Each of three cranks in a reducer moves two discs round, 1.8 mm off the crank's axis and on opposite sides of it. Seats along the crank, from its front end:

- 0–15 and 41–56: tapered bearings, 20 mm bore.
- 15–16 and 40–41: thrust washers, 21 mm bore, which need a shoulder.
- 16–28 and 28–40: roller sets, 30 mm inside, one per disc, running straight on the crank.
- 56–67.5: loose sleeve, 20.1 mm bore, to be centred.
- 67.5–75.5: gear, 8 mm wide, module 1.5, 48 teeth. It must be removable and in time with the throws in any position.
- 79.5: cover wall.

Each roller set pushes with about 5.5 kN at rated load and five times that in a shock. The gear then brings 41 N m. Speed is up to 1,200 rpm; 6,000 cranks a year.

Rollers run straight on the eccentrics, so the crank is 16MnCr5, case hardened and ground there. It is turned from bar about three axes, one for the journals and one for each throw.

An eccentric of 30 mm, set off by 1.8 mm, still stands 3.2 mm above the 20 mm journal on its low side. That is the washers' shoulder, and the bearings are pressed on from both ends.

The gear sits on a 24-tooth spline with a circlip groove behind it. One spline tooth matches two gear teeth, so every position is in time. In front of the spline a 14.5 mm neck lets the hob run out. In a shock it sees 16 × 41,000 / (π × 14.5³) = 68 MPa in torsion. The journal runs 2 mm past the rear bearing to centre the sleeve.

A 2.5 mm reamed hole in each end, on the line of the throws, is the datum for eccentrics and spline, and the timing mark.

CAD program (CadQuery, mm):

```python
"""Crankshaft. z runs rearward from the reducer's output face, so the crank's front end is at z = 15."""

from math import acos, cos, degrees, hypot, pi, radians, sin, tan
import cadquery as cq

FINE_EDGE, EDGE, LEAD_IN = 0.3, 0.5, 1.0  # chamfers; inside corners are drawn without the radius that insert, wheel or broach leaves
DRILL_POINT = 140
MAIN_BEARING = (175, 205, 16)  # separable; a size that the bearing maker supplies to order
CRANK_BEARING = (20, 42, 15)
ROLLER_CAGE = (30, 40, 12)  # likewise to order, in graded sets
JOURNAL_D = CRANK_BEARING[0] + 0.015  # m5
THROW = 1.8
DISC_PITCH = ROLLER_CAGE[2]
GEAR_TEETH = 48
PRESSURE_ANGLE = 20
GEAR_W = 8
SPLINE_TEETH = GEAR_TEETH // 2  # two gear teeth to each, so the gear is in time in every position on its crank
SPLINE_MODULE = 0.7
SPLINE_D = 18
THRUST_WASHER = (21, 37, 1)  # the bore clears the wheel's radius at the journal's root
GEAR_SLEEVE = (20.1, 25, 11.5)
GEAR_CLIP = (17, 1.2, 2.4)  # DIN 471 18
CLIP_PLAY = 0.1
FRONT_BEARING_Z = 15
RING_FRONT = FRONT_BEARING_Z + MAIN_BEARING[2]
RING_MIDDLE = RING_FRONT + DISC_PITCH
RING_BACK = RING_MIDDLE + DISC_PITCH
CARRIER_FLOOR = RING_FRONT - THRUST_WASHER[2]
CUP_FLOOR = CARRIER_FLOOR - CRANK_BEARING[2]
POST_TOP = RING_BACK + THRUST_WASHER[2]
REAR_CUP_BACK = POST_TOP + CRANK_BEARING[2]
GEAR_Z = REAR_CUP_BACK + GEAR_SLEEVE[2]
GEAR_CLIP_Z = GEAR_Z + GEAR_W
CRANK_END = 93.5
NECK_D, JOURNAL_OVER, CENTRE_HOLE_D = 14.5, 2, 3  # the neck lets the hob run out; the journal's end centres the sleeve
INDEX_D, INDEX_R, INDEX_DEPTH = 2.5, 4.5, 4  # a reamed hole in each end, on the line of the throws: the datum for eccentrics and spline, and the timing mark


def polar(radius, angle):
    return radius * cos(radians(angle)), radius * sin(radians(angle))


FRONT_THROW, REAR_THROW = (0, -THROW), (0, THROW)
INDEX_POINT = polar(INDEX_R, 90)


def chamfered(corners):
    """An outline of (diameter, z) corners; a third number chamfers that corner, and a fourth makes the chamfer's second leg differ."""
    outline = []
    for k, (d, z, *size) in enumerate(corners):
        if not size:
            outline.append((d, z))
            continue
        for leg, (d2, z2, *_) in ((size[0], corners[k - 1]), (size[-1], corners[(k + 1) % len(corners)])):
            share = leg / hypot((d2 - d) / 2, z2 - z)
            outline.append((d + (d2 - d) * share, z + (z2 - z) * share))
    return outline


def turned(corners):
    """A turned shape, from (diameter, z) corners."""
    points = [(d / 2, z) for d, z in chamfered(corners)]
    return cq.Workplane("XZ").polyline(points).close().revolve(360, (0, 0), (0, 1))


def blind_hole(mouth_d, *steps):
    """A countersunk hole from z = 0 toward +z, in (diameter, depth) steps, that ends in the drill's point."""
    corners, z = [(0, 0), (mouth_d, 0)], (mouth_d - steps[0][0]) / 2
    for d, depth in steps:
        corners += [(d, z), (d, depth)]
        z = depth
    return turned([*corners, (0, z + d / 2 / tan(radians(DRILL_POINT / 2)))])


def tooth_flank(module, teeth, thinner, inner_r, outer_r, steps=4):
    """(radius, angle from the tooth's middle) along an involute flank."""
    alpha = radians(PRESSURE_ANGLE)
    base_r = module * teeth / 2 * cos(alpha)
    at_base = (pi / 2 - thinner / module) / teeth + tan(alpha) - alpha
    radii = [inner_r + (outer_r - inner_r) * k / steps for k in range(steps + 1)]
    rolls = [acos(min(base_r / r, 1)) for r in radii]
    return [(r, degrees(at_base - tan(roll) + roll)) for r, roll in zip(radii, rolls)]


def gear_outline(module, teeth, tip_d, z, thinner=0):
    """Involute teeth with rounded roots, one tooth on +x, drawn at height z."""
    pitch_r, step = module * teeth / 2, 360 / teeth
    flank = tooth_flank(module, teeth, thinner, pitch_r - 0.85 * module, tip_d / 2)
    outline = cq.Workplane("XY", origin=(0, 0, z)).moveTo(*polar(flank[0][0], -flank[0][1]))
    for k in range(teeth):
        rising = [polar(r, k * step - angle) for r, angle in flank]
        falling = [polar(r, k * step + angle) for r, angle in reversed(flank)]
        outline = (
            outline.spline(rising[1:], includeCurrent=True)
            .threePointArc(polar(tip_d / 2, k * step), falling[0])
            .spline(falling[1:], includeCurrent=True)
            .threePointArc(polar(pitch_r - 1.25 * module, (k + 0.5) * step), polar(flank[0][0], (k + 1) * step - flank[0][1]))
        )
    return outline.close()


JOURNAL_END = REAR_CUP_BACK + JOURNAL_OVER

crank = turned([(0, CUP_FLOOR + CENTRE_HOLE_D / 2), (CENTRE_HOLE_D, CUP_FLOOR), (JOURNAL_D, CUP_FLOOR, LEAD_IN),
                (JOURNAL_D, JOURNAL_END, EDGE), (NECK_D, JOURNAL_END), (NECK_D, CRANK_END), (CENTRE_HOLE_D, CRANK_END),
                (0, CRANK_END - CENTRE_HOLE_D / 2)])

for throw, z, outer_face in ((FRONT_THROW, RING_FRONT, "<Z"), (REAR_THROW, RING_MIDDLE, ">Z")):  # eccentrics
    eccentric = (
        cq.Workplane("XY", origin=(*throw, z))
        .circle(ROLLER_CAGE[0] / 2)
        .extrude(DISC_PITCH)
        .faces(outer_face)
        .edges()
        .chamfer(EDGE)
    )
    crank = crank.union(eccentric)

spline_length = CRANK_END - GEAR_Z
neck = cq.Workplane("XY", origin=(0, 0, GEAR_Z)).circle(NECK_D / 2).extrude(spline_length)
spline = gear_outline(SPLINE_MODULE, SPLINE_TEETH, SPLINE_D, GEAR_Z).extrude(spline_length).cut(neck)
crank = crank.union(spline)

groove_back = GEAR_CLIP_Z + GEAR_CLIP[1] + CLIP_PLAY
crank = crank.cut(turned([(GEAR_CLIP[0], GEAR_CLIP_Z), (JOURNAL_D, GEAR_CLIP_Z), (JOURNAL_D, groove_back), (GEAR_CLIP[0], groove_back)]))
crank = crank.cut(turned([(SPLINE_D - 2 * EDGE, CRANK_END), (SPLINE_D + 2 * EDGE, CRANK_END), (SPLINE_D + 2 * EDGE, CRANK_END - 2 * EDGE)]))

index_hole = blind_hole(INDEX_D + FINE_EDGE, (INDEX_D, INDEX_DEPTH))  # index holes
crank = crank.cut(index_hole.translate((*INDEX_POINT, CUP_FLOOR)))
crank = crank.cut(index_hole.rotate((0, 0, 0), (1, 0, 0), 180).translate((*INDEX_POINT, CRANK_END)))

result = crank
```
